An upright servo motor turns a robot's swivel through a pinion, and this part joins motor, pinion bearing and turret. Heights count from the turret's pad, 138 mm square with an 80 mm bore. The motor's face lies 12 mm above it, with a 110 mm spigot 6 mm long and four clearance holes for M8 screws on a 145 mm circle; the pad has four M8 threads in line with them. Below, the pinion runs in a 40 × 62 × 12 mm ball bearing whose lower face is at −54 mm, with a 35 × 52 × 7 mm shaft seal above that. The gear room there is 84 mm wide, and a gear wheel turns at −58 mm. The bearing takes about 1.2 kN, and grease must not reach the motor. We build 300 a year.

Gears run well only if the pinion's bearing is true to the turret's bore. One rigid piece therefore carries the 80 mm pilot, the bearing seat and the seal seat, and these are turned in one chucking. The motor's recess follows with the pilot held in bored jaws.

A flange 172 mm across with a 72 mm nose would waste most of a solid bar, so it is sand cast in iron, nose up. The flange is trimmed to the pad's square outline and is 12 mm thick. The motor's own M8 screws pass through it into the pad, so it needs none of its own.

The nose ends at −54 mm, 4 mm above the wheel, and clears the gear room by 6 mm all round. The bearing enters from below, with the seal directly behind it. An O-ring groove in the pilot, 6 mm under the pad, closes the outer way for grease.

CAD program (build123d, mm):

```python
"""Pinion cartridge. A turned casting. It centres the motor, and brings the pinion's bearing and lip seal down to the teeth. The motor's four screws clamp its flange to the turret's pad."""

import math
from typing import NamedTuple
from build123d import *

PITCH = {3: 0.5, 4: 0.7, 5: 0.8, 6: 1, 8: 1.25, 10: 1.5, 12: 1.75, 14: 2}  # ISO 261 coarse threads
CLEAR = {3: 3.4, 4: 4.5, 5: 5.5, 6: 6.6, 8: 9, 10: 11, 12: 13.5, 14: 15.5}  # ISO 273 clearance holes
POINT = 140
LEAD = 0.8  # lead-in chamfer of every seat
FIT = 0.02  # a pilot's play in its H7 seat; it comes off the spigot
DRAFT = 1.5


class Holes(NamedTuple):
    """Like holes that enter a face against its normal."""
    face: Plane
    spots: list
    d: float
    depth: float
    kind: str = "through"  # or blind, tapped, tapped through, reamed, reamed through, countersunk
    sink: tuple = ()  # a counterbore or spot face above the face: diameter, height
    fine: float = 0  # the pitch, if it isn't coarse
    point: float = POINT

    @property
    def pitch(self):
        return self.fine or PITCH[self.d]

    @property
    def head(self):
        """The diameter of the countersink, for ISO 10642."""
        return 2.24 * int(self.d)

    def places(self, above=0):
        return [self.face.location * Pos(x, y, above) for x, y in self.spots]

    def threads(self):
        ends = [(top.position, (top * Pos(0, 0, -self.depth)).position) for top in self.places()]
        return [{"male": False, "d": self.d, "pitch": self.pitch, "from": tuple(a), "to": tuple(b)} for a, b in ends]


def polar(radius, angle, centre=(0, 0)):
    return centre[0] + radius * math.cos(math.radians(angle)), centre[1] + radius * math.sin(math.radians(angle))


def circle_of(diameter, count, start=0):
    return [polar(diameter / 2, start + 360 * k / count) for k in range(count)]


def corners_of(width, length):
    return [(-width / 2, -length / 2), (width / 2, -length / 2), (width / 2, length / 2), (-width / 2, length / 2)]


def above(z, x=0, y=0):
    """A face that looks toward +Z."""
    return Plane((x, y, z), (1, 0, 0), (0, 0, 1))


def below(z, x=0, y=0):
    """A face that looks toward -Z."""
    return Plane((x, y, z), (1, 0, 0), (0, 0, -1))


class Servo(NamedTuple):
    frame: float
    flange: float
    stator: float  # lengths from the flange's face
    length: float
    cap_d: float
    cap: float
    spigot_d: float
    spigot: float
    circle: float
    screw: float
    shaft_d: float
    shaft: float
    collar: float  # the shaft's shoulder, ahead of the flange
    key: tuple  # DIN 6885: width, length, depth in the shaft
    end_screw: float

    @property
    def spots(self):
        return circle_of(self.circle, 4, 45)


SERVO_130 = Servo(130, 12, 140, 190, 88, 38, 110, 6, 145, 8, 22, 55, 7, (6, 32, 3.5), 8)
WHEEL_Z = 220
PAD_Z = 294
PAD_W = 138
PAD_D = 172
PAD_T = 16
PINION_SEAL = (35, 52, 7)
PINION_BEARING, PINION_BEARING_Z = (40, 62, 12), WHEEL_Z + 20  # next to the teeth
CARTRIDGE_D, CARTRIDGE_NOSE, CARTRIDGE_T = 80, 72, 12  # holds that bearing and the seal; its flange has the pad's outline
TUBE_CORD = 2
CARTRIDGE_RING = (76.8, TUBE_CORD)
CARTRIDGE_RING_Z = -6
CARTRIDGE_HOLES = Holes(above(CARTRIDGE_T), SERVO_130.spots, CLEAR[SERVO_130.screw], CARTRIDGE_T)


def outline(points, plane=Plane.XY):
    """A sketch through corners (u, v); a third number rounds that corner."""
    flat = [p[:2] for p in points]
    clockwise = sum((b[0] - a[0]) * (b[1] + a[1]) for a, b in zip(flat, flat[1:] + flat[:1])) > 0
    with BuildSketch(plane) as sketch:
        Polygon(*(flat[::-1] if clockwise else flat), align=None)
        for u, v, radius in [p for p in points if len(p) == 3]:
            fillet(sketch.vertices().sort_by_distance((u, v, 0))[0], radius)
    return sketch.sketch


def turned(profile, plane=Plane.XY):
    """A solid of revolution about the plane's normal, from corners (radius, height)."""
    with BuildPart() as solid:
        revolve(outline(profile, Plane.XZ), Axis.Z)
    return solid.part.moved(plane.location)


def drill(*sets):
    """Cuts sets of holes from the piece that is being built."""
    tools = []
    for holes in sets:
        r, top = holes.d / 2, [(0, 1), (holes.d / 2, 1)]
        if holes.sink:
            top = [(0, holes.sink[1] + 1), (holes.sink[0] / 2, holes.sink[1] + 1), (holes.sink[0] / 2, 0), (r, 0)]
        if holes.kind == "countersunk":
            head = holes.head / 2
            top = [(0, 1), (head, 1), (head, 0), (r, r - head)]
        if holes.kind in ("tapped", "reamed", "blind"):
            core, extra = (r - holes.pitch / 2, 2 * holes.pitch) if holes.kind == "tapped" else (r - 0.1, 1) if holes.kind == "reamed" else (r, 0)
            end = [(r, -holes.depth), (core, -holes.depth)] * bool(extra) + [(core, -holes.depth - extra), (0, -holes.depth - extra - core / math.tan(math.radians(holes.point / 2)))]
        else:
            end = [(r, -holes.depth - 1), (0, -holes.depth - 1)]
        tool = turned(top + end)
        tools += [tool.moved(place) for place in holes.places()]
    add(tools, mode=Mode.SUBTRACT)


def pinion_cartridge_profile():
    nose, pilot, flange, t, end = CARTRIDGE_NOSE / 2, (CARTRIDGE_D - FIT) / 2, PAD_D / 2, CARTRIDGE_T, PINION_BEARING_Z - PAD_Z
    bearing, seal, r, motor, floor = PINION_BEARING[1] / 2, PINION_SEAL[1] / 2, PINION_SEAL[0] / 2 + 4, SERVO_130.spigot_d / 2, CARTRIDGE_T - SERVO_130.spigot - 0.5
    step, root, wide = end + PINION_BEARING[2] + 1, CARTRIDGE_RING[0] / 2, 1.4 * TUBE_CORD
    return ([(nose - 1, end), (nose, end + 1), (nose, -PAD_T - 8), (pilot, -PAD_T - 1), (pilot, CARTRIDGE_RING_Z - wide / 2), (root, CARTRIDGE_RING_Z - wide / 2), (root, CARTRIDGE_RING_Z + wide / 2),
             (pilot, CARTRIDGE_RING_Z + wide / 2), (pilot, 0), (flange - t * math.tan(math.radians(DRAFT)), 0), (flange, t)],
            [(motor + LEAD, t), (motor, t - LEAD), (motor, floor), (r, floor), (r, step + PINION_SEAL[2] + 1), (seal, step + PINION_SEAL[2] + 1), (seal, step + LEAD), (seal + LEAD, step),
             (bearing, step), (bearing, end + LEAD), (bearing + LEAD, end)])


with BuildPart() as cartridge:
    revolve(outline(sum(pinion_cartridge_profile(), []), Plane.XZ), Axis.Z)
    extrude(outline(corners_of(PAD_W, PAD_W), below(CARTRIDGE_T)), 100, taper=DRAFT, mode=Mode.INTERSECT)
    drill(CARTRIDGE_HOLES)

result = cartridge.part
```
